- One housing a year, for the upper bearing of an upright hinge in a sculpture's arm.
- Datum: the housing's lower face, toward the axle; heights are upward from it.
- It holds a sealed ball bearing of 25 x 62 x 17 mm, which enters from below and ends flush with the datum.
- The hinge pin goes in from above, through the housing; its head is 35 mm across.
- A 34 mm tube is welded to the side, with its axis square to the hinge at a height of 19 mm.
- A flat cover lies on top, held by three M4 x 10 screws through 3 mm of plate, on a radius of 33 mm. The first stands opposite the tube.
- Radial load: an estimated 8.6 kN in a sudden stop.
- The seat must line up with another one 520 mm below, after welding.

This is a ring with a stepped bore, turned from S355 so that it can be welded to its tube.

The outside is 76 mm, which leaves 7 mm of wall round the bearing. At 38 mm high, the ring lets the 34 mm tube land on its side with 2 mm to spare above and below.

The seat is 17 mm deep and 0.015 mm under the bearing's size, for a light press. It is turned with stock left in it and bored in line with the lower seat once the link is welded, since welding pulls it out of true.

Above the seat the bore narrows to 55 mm, the most that bearing tables allow here. That makes a 3.5 mm shoulder for the outer ring and still passes the pin's 35 mm head. The shoulder's 0.5 mm chamfer and the ring's rounded corner leave up to 1.9 mm to bear; with a bore of 57 mm it would be 0.9 mm at most.

The upper wall is 10.5 mm thick, and the three M4 holes stand near its middle. They are tapped 8.5 mm deep and end well above the bearing.

The model, in CadQuery:

```python
"""Top housing."""

import math
import cadquery as cq

EDGE = 0.5  # lead-in chamfer of turned pieces
COVER_SCREW_R = 33
COVER_SCREWS = 3

# the large hinge, with a 6305 bearing
OUTSIDE, WIDTH = 62, 17
HOUSING_D, HOUSING_L = 76, 38
BEARING_PRESS = 0.015  # M7 seats
DRILL_POINT = 118

# Turned with stock in the seat; the two seats of a hinge are bored in line once their link is welded.
outside = HOUSING_D / 2
seat = (OUTSIDE - BEARING_PRESS) / 2
shoulder = (OUTSIDE - 7) / 2  # the shoulder's bore is 55, the most for a 6305

housing = (
    cq.Workplane("XZ")
    .polyline([
        (outside - EDGE, 0),
        (outside, EDGE),
        (outside, HOUSING_L - EDGE),
        (outside - EDGE, HOUSING_L),
        (shoulder + EDGE, HOUSING_L),
        (shoulder, HOUSING_L - EDGE),
        (shoulder, WIDTH + EDGE),
        (shoulder + EDGE, WIDTH),
        (seat, WIDTH),
        (seat, EDGE),
        (seat + EDGE, 0),
    ])
    .close()
    .revolve(360, (0, 0), (0, 1))
)

# The cover's screw holes, drawn at the thread's major diameter
tap, tap_depth, pitch = 4, 8.5, 0.7
d = tap - pitch
depth = tap_depth + 3 * pitch
tip = d / 2 / math.tan(math.radians(DRILL_POINT / 2))

drill = (
    cq.Workplane("XZ")
    .polyline([
        (0, 1),
        (tap / 2, 1),
        (tap / 2, -tap_depth),
        (d / 2, -tap_depth),
        (d / 2, -depth),
        (0, -depth - tip),
    ])
    .close()
    .revolve(360, (0, 0), (0, 1))
)

cover_screws = (
    cq.Workplane("XY", origin=(0, 0, HOUSING_L))
    .polarArray(COVER_SCREW_R, 0, 360, COVER_SCREWS)
    .eachpoint(lambda loc: drill.val().moved(loc))
)

result = housing.cut(cover_screws)
```
